Along each side of a rover's bay, the deck needs a support between two bulkheads whose faces stand 1,068 mm apart. The support lies against a 12 mm side plate, its top level with the deck's underside, and the deck is 5 mm thick. The opening through which batteries are lifted begins 48 mm from the plate. On one side of the rover, a hinge drive's bracket stands on the deck and needs two M6 threads in the support, 472 and 494 mm from its middle and 10 mm from the side plate. The drive's peak torque of 330 N m can pull there with up to 1.9 kN. Four supports are needed each year, and one design should serve both sides.

A plain bar does this job. I saw it from 20 mm square 6061-T6, 1,066 long, which leaves 1 mm at each end for fitting and stays well clear of the batteries. Tapping and reaming in a jig is then the only work.

Seven M6 screws come through the side plate, and four hold the deck from above. Both sets run along the bar's middle, so they would meet if they shared a place. The deck's screws stand at ±120 and ±360, the side screws at 0, ±240, ±452 and ±516.

The bracket's pull needs more than friction. Between its two threads, at 483, an 8 mm dowel is pressed 12 mm into the bar and reaches into the side plate. If it took all 1.9 kN, it would see 38 MPa in shear. It clears each thread by 4 mm. Turned round, the same bar fits the other side, where the bracket's threads stay empty.

CAD program (CadQuery, mm):

```python
"""Deck ledge."""

import cadquery as cq

DOWEL_GRIP = 12
DOWEL_D = 8
PLATE = 12
INNER_Y = 540
LEDGE = 20
LEDGE_PIN_Y = 483  # one dowel to a ledge, under the toe of the hinge's drive bracket
BOTH = (1, -1)
SCREW_D = 6


def pm(*values):
    return [s * v for v in values for s in BOTH]


LEDGE_SCREWS = [(y, 0) for y in (0, *pm(240, 452, 516))]
LEDGE_PINS = [(-LEDGE_PIN_Y, 0)]
DECK_SCREWS = [(0, y) for y in pm(120, 360)]
BRACKET_SCREWS = [(0, -LEDGE_PIN_Y + y) for y in pm(11)]

ledge = (
    cq.Workplane("XY")
    .box(LEDGE, 2 * INNER_Y - PLATE - 2, LEDGE)
    .faces(">X")
    .workplane(origin=(0, 0, 0))
    .pushPoints(LEDGE_SCREWS)
    .hole(SCREW_D)
    .faces(">Z")
    .workplane(origin=(0, 0, 0))
    .pushPoints(DECK_SCREWS + BRACKET_SCREWS)  # one piece serves both sides
    .hole(SCREW_D)
    .faces(">X")
    .workplane(origin=(0, 0, 0))
    .pushPoints(LEDGE_PINS)
    .hole(DOWEL_D, DOWEL_GRIP)
)

result = ledge
```
